We need a housing for the plain bearings of a mower's lifting linkages. It sits crosswise in 25 mm holes through square frame tubes, 40 or 50 mm wide with 3 mm walls, and through an 8 mm tie-rod plate. It becomes a permanent part of each.

A flanged bush goes in from either end: 18 mm outside, 16 mm long behind the flange, with a flange 24 mm across and 1 mm thick. The arms that turn beside the bushes have their inner faces 62 mm apart, and must neither bind nor rattle. The shaft turns slowly through up to 70 degrees, with up to 3 kN across it. Bushes on one shaft must line up after the frame is finished. Mud and salt water get everywhere. Each machine takes 12, so 3600 a year.

The length follows from the arms. 62 mm less two 1 mm flanges leaves 60; I make the sleeve 59.6, so the arms have 0.4 mm of end play.

It is turned from S235 tube, which welds readily to the frame. The outside is 24.8 mm, 0.2 under the holes, so it slides in by hand before welding. The finished bore is 18 mm for the bushes, which leaves a 3.4 mm wall. Welding pulls a thin ring out of round, so the bore is reamed to 18 H7 afterwards, straight through from end to end; that also lines up the two bushes. A sleeve turned to 18 mm would leave the reamer nothing to cut, so it is turned to 17.6 mm before welding, and the reamer takes 0.2 mm off all round. The model shows the sleeve as turned.

If one bush took all 3 kN, the pressure would be 3000 / (16 x 16) = 12 MPa, which a plain bush stands at this slow swing. Both ends of the finished sleeve have 0.5 mm chamfers inside and out: the inner ones start the bushes, the outer ones help the sleeve into its holes. The inner ones are turned to 0.7 mm, as reaming takes 0.2 mm off them. It is plain and symmetric, so it can't go in the wrong way round.

The model, in FreeCAD:

```python
"""Pivot sleeve."""

import FreeCAD as App
import Part
from FreeCAD import Vector

BUSH_D = 18
TURNED_BORE = 17.6  # reamed to 18 H7 after welding
LEAD = 0.5  # lead-in chamfer
SLEEVE_D = 24.8
SLEEVE_L = 59.6


def rims(shape, radius):
    """The circular edges of a given radius."""
    return [e for e in shape.Edges if isinstance(e.Curve, Part.Circle) and abs(e.Curve.Radius - radius) < 1e-6]


end, outer, bore = SLEEVE_L / 2, SLEEVE_D / 2, TURNED_BORE / 2
mouth = BUSH_D / 2 + LEAD  # leaves the full lead-in after reaming

base = Vector(0, 0, -end)
sleeve = Part.makeCylinder(outer, SLEEVE_L, base).cut(Part.makeCylinder(bore, SLEEVE_L, base))
sleeve = sleeve.makeChamfer(LEAD, rims(sleeve, outer))
result = sleeve.makeChamfer(mouth - bore, rims(sleeve, bore))
Part.show(result)
```
